A drone's propeller guard is hooked into its motor pod from below. This small part pins the guard's top to the pod, and the user can pull it out again.

Datum: hole axis; height 0 at the guard's seat.

- The guard's hole is 3.83 mm across at the seat, narrowing to 3.76 mm, and ends at -3.4 mm.
- The seat is the top of a boss 5.7 mm across. On the outer side the guard's surface falls away, and 3.2 mm from the axis it lies 4.7 mm below the seat.
- The pod's hole follows on the same axis, narrowing from 3.04 to 2.93 mm. It ends at -9.3 mm in open space.
- Beyond that end, a circuit board's face stands 1.95 mm from the axis on the outer side. Two 0.8 mm wires leave that face at -11.5 mm, 1.4 mm to either side of the axis.
- Propeller blades pass 5 mm above the seat.
- It goes in by thumb from above, without tools, and must not shake out.
- Repeated use outdoors. 400,000 a year.

This is a snap pin that gets used again and again, so polypropylene suits it. It must be a grade stabilised against sunlight, as plain polypropylene turns brittle outdoors.

A 4.8 mm head, 1.6 mm high, bears on the seat well below the blades. Under it a 3.6 mm shoulder stands 1.9 mm deep in the guard's hole and takes sideways pushes. The pin itself is 2.8 mm across and ends in two prongs with 0.4 mm barbs, which spring out under the pod's hole.

A slit 1 mm wide and 7 mm long makes the prongs 0.9 mm thick. Each has to bend in by about 0.34 mm, some 5.45 mm from its root. Its section is a slice of a round pin, with the outer face 0.53 mm from the neutral axis. The strain is 3 × 0.53 × 0.34 / 5.45² = 1.8 %, mild for this plastic. The barbs reach 1.8 mm from the axis and so pass the circuit board. The tip is 1.8 mm wide along the board and fits between its wires. The barbs' upper faces slope, so a firm pull frees them.

A strap beside the head carries a loop 6.8 mm across, which a fingernail can hook. The head also has a blind 1.6 mm hole.

The mould parts through the middle of the loop. The hole in the head runs across the mould's opening, so a small slide has to form it.

CAD program (OpenSCAD, mm):

```openscad
// Guard plug.

$fn = 96;

SEAM = 68;
LIGHT_H = 14.4;
PLUG_D = 2.8;
PLUG_SEAT = 84.7;
PLUG_HEAD = [4.8, 1.6];
PLUG_LOOP = 3.4;
// the split tip clicks in under the pod's hole, which ends at PLUG_BOSS_Z over the drone's floor
PLUG_BOSS_Z = SEAM + LIGHT_H / 2 + 0.2;
PLUG_SHOULDER = [3.6, 1.9];
PLUG_BARB = 0.4;
PLUG_SLIT = [1, 7];

head = PLUG_HEAD[1];
loop_s = 6.6;
r = PLUG_D / 2;
neck = PLUG_BOSS_Z - PLUG_SEAT - 0.05;
tip = neck - 1.8;
eps = 0.01;

module loop() {
    rotate([90, 0, 0])
        linear_extrude(height = 2.8, center = true) {
            translate([loop_s, head - PLUG_LOOP - 0.1])
                difference() {
                    circle(r = PLUG_LOOP);
                    circle(r = PLUG_LOOP - 0.8);
                }
            translate([loop_s / 2, head - 0.5])
                square([loop_s, 0.76], center = true);
        }
}

module barbs() {
    intersection() {
        // the pointed top sits inside the shaft
        rotate_extrude()
            polygon([
                [0, neck + 1],
                [0, tip],
                [r - 0.2, tip],
                [r + PLUG_BARB, neck - 0.55],
                [r + PLUG_BARB, neck - 0.25],
                [r, neck]
            ]);
        translate([-PLUG_D, -0.9, tip - 1])
            cube([2 * PLUG_D, 1.8, neck - tip + 3]);
    }
}

module plug() {
    difference() {
        union() {
            loop();
            cylinder(d = PLUG_HEAD[0], h = head);
            translate([0, 0, -PLUG_SHOULDER[1]])
                cylinder(d = PLUG_SHOULDER[0], h = PLUG_SHOULDER[1] + eps);
            translate([0, 0, neck])
                cylinder(d = PLUG_D, h = -neck);
            barbs();
        }
        // blind hole in the head
        translate([0, 0, 0.4])
            cylinder(d = 1.6, h = head - 0.4 + eps);
        // slit that lets the tip spring
        translate([-PLUG_SLIT[0] / 2, -PLUG_D, tip - eps])
            cube([PLUG_SLIT[0], 2 * PLUG_D, PLUG_SLIT[1] + eps]);
    }
}

plug();
```
